The free-running wheel of a light classroom toy. It is fixed for good to the end of a wooden rod, 8 mm in diameter within 0.1 mm, and the two turn together. The rod is 38 mm long with 0.5 mm chamfers and passes centrally through a body 18 mm thick. With a wheel at each end, both inner faces must come to rest 4 mm from the body, without a gauge.

The rod's axis lies 30 mm above the floor. A child leaning on the toy may load one wheel with 50 N. Assembly is by hand at a school table, in dry rooms, and the children paint the wheel afterwards. Quantity: 4,000 a year.

The rod sticks out (38 - 18) / 2 = 10 mm on each side. A hub 6 mm deep therefore leaves the 4 mm gap when the rod touches bottom, and the hole's depth does the work of a gauge.

I use 8 mm MDF, which keeps 2 mm of wood behind the blind hole and takes paint bare. The disc is 60 mm across, as the axle height asks. Bore and rim are routed in one set-up so that the wheel runs true, and tumbling breaks the edges.

The bore is 8.1 mm, which leaves 0.1 mm for glue on a nominal rod and takes the thickest one without play. Less the chamfers, the joint is about π x 8 x 5.1 = 128 mm2, good for some 250 N at 2 MPa. The 50 N load acts 1 mm off the middle of the rod's seat and presses there with about 3 MPa. A 0.4 mm countersink leads the rod in.

The part in FreeCAD (millimetres):

```python
"""Front wheel. The face that goes toward the body is on top."""

import FreeCAD as App
import Part
from FreeCAD import Vector

WHEEL_D = 60
WHEEL_T = 8
HUB_BORE, HUB_DEPTH = 8.1, 6  # front hub: a blind glue fit; the axle bottoms in it, which sets the gap
LEAD_IN = 0.4  # chamfer at the mouth of each seat
DOWN = Vector(0, 0, -1)

wheel = Part.makeCylinder(WHEEL_D / 2, WHEEL_T, Vector(0, 0, 0), DOWN)
bore = Part.makeCylinder(HUB_BORE / 2, HUB_DEPTH, Vector(0, 0, 0), DOWN)
lead_in = Part.makeCone(HUB_BORE / 2 + LEAD_IN, HUB_BORE / 2, LEAD_IN, Vector(0, 0, 0), DOWN)
wheel = wheel.cut(bore).cut(lead_in)

result = wheel
Part.show(result)
```
